Design the plug that closes the top of an oil chamber and also trims a pressure gauge to zero. Depths are from the chamber block's top face: M16 x 1 thread to 12.5 mm, plain Ø15 to 14 mm, a taper from Ø15 to Ø13.8 ending at 15.8 mm, then a reamed Ø13.8 bore. A Ø2.5 passage crosses the bore at 30 mm and must stay open. The plug sits flush in normal use, seals with a 10 x 2 O-ring against 74 bar, is turned by screwdriver and must keep its setting. It has to stop two turns below flush, so that it can't overload the gauge while the oil is cool. The volume is 500 a year, for outdoor use.

The plug has to act as a small piston with a fine thread, so I turn it in one piece from C360 brass, which cuts cleanly and resists rust.

The plunger is Ø13.72. Its groove, Ø10.5 and 2.7 mm wide, is centred 18.5 mm down, so the O-ring is inside the parallel bore when the top is flush. The ring is squeezed 17.5% before stretch, and its drag with the 1 mm pitch holds the setting. One turn moves 0.15 cm³ of oil.

A Ø14.6 collar with a matching taper lands on the block's taper after exactly 2 mm. There the plug's end, 26 mm long, is still 0.75 mm above the passage, so little oil is left to swell.

8 mm of thread is enough: 1,112 N / (π x 15 x 8 / 2) is about 6 MPa. The screwdriver slot is 1 mm wide and 2 mm deep, cut with a saw.

CAD program (FreeCAD, mm):

```python
"""Zero screw. Fill plug and zero adjuster; its top lies on z = 0."""

import FreeCAD as App
import Part
from FreeCAD import Vector

ZERO_THREAD = 16
BORE = 13.8  # 1.5 cm2
LEAD_IN, LEAD_L = 15, 1.8  # the block's taper, which leads the O-ring into the bore
ZERO_DRILL = 14
GROOVE_W = 2.7
ZERO_GROOVE_D = 10.5  # the standard hydraulic gland for a 2 mm cord, 1.65 deep
PLUNGER_D = BORE - 0.08
ZERO_GROOVE = 18.5
EDGE = 0.5  # usual chamfer
ZERO_L, ZERO_THREAD_L = 26, 8  # a short plug thread, 6 MPa in shear
ZERO_TRIM, ZERO_COLLAR = 2, 14.6
SLOT_W, SLOT_DEPTH = 1, 2
LEAD_SLOPE = LEAD_L / (LEAD_IN - BORE)
COLLAR_END = ZERO_DRILL - ZERO_TRIM + (LEAD_IN - ZERO_COLLAR) * LEAD_SLOPE
COLLAR_SEAT_L = (ZERO_COLLAR - PLUNGER_D) * LEAD_SLOPE

profile = [
    (0, 0),
    (ZERO_THREAD / 2 - EDGE, 0),
    (ZERO_THREAD / 2, -EDGE),
    (ZERO_THREAD / 2, -ZERO_THREAD_L + (ZERO_THREAD - ZERO_COLLAR) / 2),
    (ZERO_COLLAR / 2, -ZERO_THREAD_L),
    (ZERO_COLLAR / 2, -COLLAR_END),
    (PLUNGER_D / 2, -COLLAR_END - COLLAR_SEAT_L),
    (PLUNGER_D / 2, -ZERO_GROOVE + GROOVE_W / 2),
    (ZERO_GROOVE_D / 2, -ZERO_GROOVE + GROOVE_W / 2),
    (ZERO_GROOVE_D / 2, -ZERO_GROOVE - GROOVE_W / 2),
    (PLUNGER_D / 2, -ZERO_GROOVE - GROOVE_W / 2),
    (PLUNGER_D / 2, -ZERO_L + EDGE),
    (PLUNGER_D / 2 - EDGE, -ZERO_L),
    (0, -ZERO_L),
    (0, 0),
]
face = Part.Face(Part.makePolygon([Vector(x, 0, z) for x, z in profile]))
screw = face.revolve(Vector(0, 0, 0), Vector(0, 0, 1), 360)
slot = Part.makeBox(
    2 * ZERO_THREAD,
    SLOT_W,
    SLOT_DEPTH,
    Vector(-ZERO_THREAD, -SLOT_W / 2, -SLOT_DEPTH),
)

result = screw.cut(slot)
Part.show(result)
```
